Two of the 11 kV switch cubicles in a substation need this part, which closes them behind and above.

- Datum: the cubicle's middle, front and floor, seen from the front.
- The side walls' outer faces are 746 mm apart, and cubicles repeat every 750 mm. Their flanges end 938 mm deep and 1,848 mm high. They have 4.1 mm holes 356 mm from the middle: behind at heights 350 and 1,250, on top at depth 120.
- A 16 mm copper earth rod passes out behind, 130 mm left at height 1,405.
- An earth bar runs behind. One M8 screw from inside reaches it at the middle, height 265; a second, for an earth lead, is 11 mm left at height 364.
- If an arc burns inside, gas must be able to leave at the top, directed away from the operator in front.
- Dry room, some condensation.
- 600 a year.

Back and roof are one sheet with a single bend, so the rear top edge has no joint to burst or to rivet. The sheet is 746 mm wide, flush with the side walls, which leaves 4 mm to the next cubicle. Galvanised steel, 2 mm thick, resists condensation without paint, and the bare zinc lets the M8 screw earth the sheet as it clamps it to the earthed copper behind.

The arc's way out is a flap in the roof, 438 x 400 mm, cut on three sides by 2 mm slits. It stays joined along its front edge, 400 mm from the cubicle's front. It thus lifts at the rear, and the raised flap stands between the gas and the operator. The rear slit is 442 mm long and runs into both side slits, so nothing has to tear first. The flap sags 3 to 4 mm at the rear, and bends up at about 3 kPa; the pressure at which it opens is to be tested.

Webs at the rear corners would keep the flap flat, but even 4 mm wide they are far too strong. Their 2 x 4 x 2 = 16 mm² shear at about 216 MPa, or 3.5 kN, and half the pressure on the flap reaches that only at about 40 kPa. By then the roof pulls with over 5 kN at each of its two front rivets, which hold about 2 kN, so it would open at the front, toward the operator. At 3 kPa it pulls with less than 1 kN at each.

The earth rod gets an 18 mm hole, 1 mm clear all round. Laser cutting makes slits and holes in one setting.

The part in build123d (millimetres):

```python
"""Cubicle back."""

from math import cos, radians, sin
from build123d import *

def grid(us, vs):
    return [(u, v) for u in us for v in vs]


def shifted(points, du, dv):
    return [(u + du, v + dv) for u, v in points]


def dial(radius, angle):
    """A point at an angle from the second axis toward the first, as on a clock."""
    return radius * sin(radians(angle)), radius * cos(radians(angle))


CLEAR = {4: 4.5, 5: 5.5, 6: 6.6, 8: 9, 10: 11, 12: 13.5, 16: 17.5}
RIVET_HOLE = 4.1
CUT = Mode.SUBTRACT
BASE_H = 160
SKIN_T = 2
FLOOR_T = 3
INNER_R = 4
BEAM_T = 8
JOIST_TOP = BASE_H - BEAM_T
FLOOR_Z = JOIST_TOP + FLOOR_T
BAY = 750
FOOT_X = BAY / 2 - 19
EARTH_Z = 420
MV_D, MV_H, MV_HALF = 940, 1850, BAY / 2 - 2
SWITCH_Z = 1330
THROW = 60
EARTH_ROD_D = 16
EARTH_ROD = dial(150, -THROW)
EARTH_STRAP = Vector(EARTH_ROD) + Vector(0, FLOOR_Z + SWITCH_Z - EARTH_Z)
EARTH_TAP_UP = 100
EARTH_TAP = Vector(0, EARTH_Z - FLOOR_Z) + EARTH_STRAP.normalized() * EARTH_TAP_UP
BACK_RIVET_ZS = (350, 1250)
TOP_RIVET_Y = 120


def outline(points):
    area = sum(a[0] * b[1] - a[1] * b[0] for a, b in zip(points, [*points[1:], points[0]]))
    with BuildSketch() as sketch:
        Polygon(*(points if area > 0 else points[::-1]), align=None)
    return sketch.sketch


def rectangles(places, width, height, radius=0):
    with BuildSketch() as sketch:
        with Locations(*places):
            RectangleRounded(width, height, radius) if radius else Rectangle(width, height)
    return sketch.sketch


def circles(places, diameter):
    with BuildSketch() as sketch:
        with Locations(*places):
            Circle(diameter / 2)
    return sketch.sketch


def folded(points, thickness, radius=None):
    """Section of bent sheet. The points run along one face, with the metal on their left (on their right if the thickness is negative)."""
    radius = radius or abs(thickness)
    face = [Vector(p) for p in points]
    ways = [(b - a).normalized() for a, b in zip(face, face[1:])]
    lefts = [Vector(-w.Y, w.X) for w in (ways[0], *ways, ways[-1])]
    back = [p + (a + b) * (thickness / (1 + a.dot(b))) for p, a, b in zip(face, lefts, lefts[1:])]
    inside, outside = [], []
    for p, q, a, b in zip(face[1:], back[1:], ways, ways[1:]):
        hollow = a.cross(b).Z * thickness < 0
        inside.append(p if hollow else q)
        outside.append(q if hollow else p)
    sharp = outline([(p.X, p.Y) for p in face + back[::-1]])
    with BuildSketch() as sketch:
        add(sharp)
        for bends, size in ((inside, radius), (outside, radius + abs(thickness))):
            fillet([v for v in sketch.vertices() if any((Vector(v) - p).length < 1e-4 for p in bends)], size)
    return sketch.sketch


def prism(sketch, axis, start, end, mode=Mode.ADD):
    """Extrudes a sketch along X (drawn in y, z), Y (drawn in x, z) or Z (drawn in x, y)."""
    low, high = sorted((start, end))
    plane = {"X": Plane.YZ.offset(low), "Y": Plane.XZ.offset(-high), "Z": Plane.XY.offset(low)}[axis]
    extrude(plane.location * sketch, high - low, dir=plane.z_dir, mode=mode)


def holes(diameter, axis, start, end, places=((0, 0),)):
    prism(circles(places, diameter), axis, start, end, CUT)


with BuildPart() as part:
    prism(folded([(MV_D, 0), (MV_D, MV_H), (0, MV_H)], SKIN_T, INNER_R), "X", -MV_HALF, MV_HALF)
    holes(RIVET_HOLE, "Y", MV_D - SKIN_T, MV_D, grid((-FOOT_X, FOOT_X), BACK_RIVET_ZS))
    holes(RIVET_HOLE, "Z", MV_H - SKIN_T, MV_H, grid((-FOOT_X, FOOT_X), [TOP_RIVET_Y]))
    holes(CLEAR[8], "Y", MV_D - SKIN_T, MV_D, [(0, EARTH_Z - FLOOR_Z), EARTH_TAP])
    holes(EARTH_ROD_D + 2, "Y", MV_D - SKIN_T, MV_D, shifted([EARTH_ROD], 0, SWITCH_Z))
    prism(rectangles(grid((-220, 220), [600]), 2, 400), "Z", MV_H - SKIN_T, MV_H, CUT)  # a flap that an arc's pressure bends up, away from the front
    prism(rectangles([(0, 801)], 442, 2), "Z", MV_H - SKIN_T, MV_H, CUT)  # runs into both side slits: webs here would outlast the front rivets

result = part.part
```
